Background: a piezo bender drives a camera's pan linkage through film flexures. This plate joins the bender's moving tip to the first flexure.

Datum: the flexure's upright axis at mid-height; x toward the link, z up.
- Film: bonded to the front face, 3.2 mm tall at the axis, free for 0.15 mm across it.
- Bender: its end face butts on the rear, from x = −0.67 to −0.23 mm, 1.8 mm tall. It is glued last, with the linkage held straight.
- The tip swings 0.12 mm each way along x and pushes with up to 0.042 N.
- Fixed frame flanges end at x = −0.94 mm; their inner faces are at z = ±0.8 mm. The plate must never touch them.
- Ten a year.

Toward the flexure the plate should be tall, and toward the frame it must be short. So it starts 1.2 mm tall at x = −0.8 and flares to 3.2 mm at x = −0.35.

The flare follows from the bender: at x = −0.67 the plate is already 1.8 mm tall, so the whole end face lands on it. When the tip swings toward the frame, the short end comes within about 0.02 mm of the flanges' edges. It is 0.2 mm lower than their inner faces at top and bottom, so it would pass between them if the build were that far out.

The flat rear face lets the bender slide sideways before the glue sets, which takes up cutting errors. The joint is about 0.77 mm², so 0.042 N shears it by only 0.05 MPa.

Phenolic laminate, 0.13 mm thick, is cut by laser and ends at x = −0.075, at the edge of the free film.

CAD program (build123d, mm):

```python
"""Tip plate. The bimorph's tip is glued to it last, with the head held straight: that takes up the scatter of all cut sizes.

Here the flexure's axis is at x = 3.65 and mid-height at y = 0; y points up. The rear face lies on z = 0, and the plate grows toward the front."""

from build123d import *

FIT = 0.2  # the short end stays so far inside each flange's inner face
WEB_H = 1.6
PAN_X = 4.3
GAP = 0.15  # free film in each flexure
LEAF_T = 0.13
LINK_L, TIP_PLATE_X = 0.65, 2.85
HINGE_H = 3.2
FLARE_X = 3.3
TIP_PIVOT_X = PAN_X - LINK_L


def mirrored(*upper):
    """A closed outline from its upper half, which runs from left to right."""
    return [(u, -v) for u, v in upper] + list(reversed(upper))


def link_outline(right):
    return mirrored((TIP_PLATE_X, WEB_H / 2 - FIT), (FLARE_X, HINGE_H / 2), (right, HINGE_H / 2))


outline = link_outline(TIP_PIVOT_X - GAP / 2)
thickness = LEAF_T
tabs = ()
windows = ()
holes = ()
corner = 0.0

with BuildPart() as part:
    with BuildSketch() as sketch:
        Polygon(*outline, align=None)
        if corner:
            chamfer(sketch.vertices(), corner)
        for tab in tabs:
            Polygon(*tab, align=None)
        for window in windows:
            Polygon(*window, align=None, mode=Mode.SUBTRACT)
        for centre, diameter in holes:
            with Locations(centre):
                Circle(diameter / 2, mode=Mode.SUBTRACT)
    extrude(amount=thickness)

result = part.part
```
